Seventy-two times a year, a nylon propeller hub needs a heart that takes the drive from its shaft in sea water. The shaft is 15.97 mm in diameter with a key 5 mm wide and 32 mm long that stands 2 mm proud. A lock nut clamps the heart between two 3 mm washers, 37 and 50 mm across, whose inner faces are 44 mm apart; the nylon must not have to hold that clamp. The hub is 60 mm across and the larger washer is let into it. Torque peaks at 24 N m in either direction.

Hexagon bar gives a shape that cannot turn in the nylon and needs no milling outside. I saw 316 bar of 28 mm across flats, face it to 44 mm, ream it to 16 mm and broach the keyway.

At 24 N m the flats press on the nylon with only about 4 MPa, even without help from the bond. The key sees 24/0.008 = 3 kN, which over its 27 mm of straight flank and 2 mm of height is 56 MPa.

The keyway is 5 mm wide and reaches 10.3 mm from the axis, 0.3 mm above the key, and leaves at least 3.7 mm of steel outside it. The core fills the whole length between the washers, so the nut's clamp passes through steel and does not fade as nylon creeps.

The part in OpenSCAD (millimetres):

```openscad
// Hub core. Bonded in the propeller. It takes the key's torque, which its flats hand on to the nylon, and the nut's clamp, which so passes through metal only

$fn = 96;
eps = 0.01;

HUB_Z = [42, 92];
CORE_FLATS = 28;
CORE_BORE = 16;
CORE_KEY = [5, 32, 3];
NUT_WASHER = [13, 37, 3];  // ISO 7093
THRUST_WASHER = [17, 50, 3];  // ISO 7093

CORE_Z = [HUB_Z[0] + NUT_WASHER[2], HUB_Z[1] - THRUST_WASHER[2]];
CORE_KEYWAY = CORE_BORE / 2 + CORE_KEY[0] - CORE_KEY[2] + 0.3;

module rod(d, z0, z1) {
    translate([0, 0, z0])
        cylinder(d = d, h = z1 - z0);
}

module block(xs, ys, zs) {
    translate([xs[0], ys[0], zs[0]])
        cube([xs[1] - xs[0], ys[1] - ys[0], zs[1] - zs[0]]);
}

module hexagon(across, z0, z1) {
    translate([0, 0, z0])
        cylinder(d = across / cos(30), h = z1 - z0, $fn = 6);
}

difference() {
    hexagon(CORE_FLATS, CORE_Z[0], CORE_Z[1]);
    rod(CORE_BORE, CORE_Z[0] - eps, CORE_Z[1] + eps);
    block([0, CORE_KEYWAY], [-CORE_KEY[0] / 2, CORE_KEY[0] / 2], [CORE_Z[0] - eps, CORE_Z[1] + eps]);
}
```
